- Purpose: brings a chosen tint under the light hole of a toy microscope's stage, turned by a fingertip at the stage's front edge.
- Datum: the stage's top, on the light's axis. The hole there is 7 across.
- It turns on a post 5.8 across, 15.5 in front of the light's axis. A 7 mm washer closes the post 11 below the datum.
- A felt washer, 12 across and 1.5 thick, sits in a recess 2 below the datum and needs squeezing to 1.0 for drag.
- The stage's ceiling over the wheel is 2.5 below the datum; its pocket is 43.8 across and open at the front, 35 from the light's axis.
- Three tinted films, 9.5 across and 0.2 thick, plus one clear opening and one small stop.
- Annual need: 100,000.

The post's place fixes the windows on a 15.5 mm radius. Five of them, 72° apart, leave 18 mm between centres, ample for the films. I mould the wheel in ABS, 43 mm across, so that it stands 2 mm out of the stage's front edge where a finger finds it. The rim is 5 mm deep with 144 fine grip ribs.

The top plate is 2 mm thick and lies 3 mm below the stage's top, which squeezes the felt to 1.0 mm and leaves 0.5 mm under the ceiling. The hub is 8 mm long, reaches the washer, and keeps the wheel from rocking on its post.

The clear window is 8 mm, the stop 3 mm and the tinted ones 7 mm. Each film lies in a recess 9.9 mm across and 0.3 mm deep, below the surface that passes the stage, so it cannot be scraped.

The model, in CadQuery:

```python
"""Filter wheel. Z = 0 is its top face, 3 below the stage's top; X = Y = 0 is the post's axis, 15.5 in front of the light's."""

from math import cos, radians, sin, tan
import cadquery as cq

WALL = 2
THIN = 1.5
FINE_DRAFT = 0.6
PLAY = 0.2
SEAT = 0.1
POST_D = 5.8
WHEEL_Y = -15.5
WHEEL_D = 43
WHEEL_H = 5
WHEEL_RIBS, WHEEL_RIB_DEPTH = 144, 0.12
WINDOWS, FILTERED = (8, 3, 7, 7, 7), (2, 3, 4)  # clear, stop and three colours
FILTER_D, FILM_T = 9.5, 0.2
WHEEL_HUB = 8


def lean(length, taper=FINE_DRAFT):
    return abs(length) * tan(radians(taper))


def polar(r, angle):
    return r * cos(radians(angle)), r * sin(radians(angle))


def boss(d, z0, z1, taper=FINE_DRAFT):
    """A boss or cored hole, d across at z0, narrowing toward z1."""
    return cq.Workplane(
        obj=cq.Solid.makeCone(
            d / 2,
            d / 2 - lean(z1 - z0, taper),
            abs(z1 - z0),
            cq.Vector(0, 0, z0),
            cq.Vector(0, 0, z1 - z0),
        )
    )


def ribbed(d, count, depth, z0, z1):
    """A drum with round grip ribs."""
    root, step = d / 2 - depth, 360 / count
    crest = root * cos(radians(step / 2)) + depth
    sketch = cq.Workplane("XY", origin=(0, 0, z0)).moveTo(*polar(root, -step / 2))
    for k in range(count):
        sketch = sketch.threePointArc(polar(crest, k * step), polar(root, (k + 0.5) * step))
    return sketch.close().extrude(z1 - z0, taper=FINE_DRAFT)


def window_places():
    step = 360 / len(WINDOWS)
    return [polar(-WHEEL_Y, -90 + k * step) for k in range(len(WINDOWS))]


wheel = (
    ribbed(WHEEL_D, WHEEL_RIBS, WHEEL_RIB_DEPTH, -WHEEL_H, 0)
    .cut(boss(WHEEL_D - 2 * THIN, -WHEEL_H, -WALL))
    .union(boss(POST_D + 2 * WALL, -WALL, -WHEEL_HUB))
)

# rounded root of the hub
wheel = wheel.edges(
    cq.selectors.BoxSelector(
        (-POST_D, -POST_D, -WALL - 0.1), (POST_D, POST_D, -WALL + 0.1), boundingbox=True
    )
).fillet(WALL / 4)

wheel = wheel.cut(boss(POST_D + PLAY, 0, -WHEEL_HUB))

for k, place in enumerate(window_places()):
    wheel = wheel.cut(cq.Workplane("XY").center(*place).circle(WINDOWS[k] / 2).extrude(-WALL))
    if k in FILTERED:
        wheel = wheel.cut(
            cq.Workplane("XY").center(*place).circle(FILTER_D / 2 + PLAY).extrude(-FILM_T - SEAT)
        )

result = wheel
```
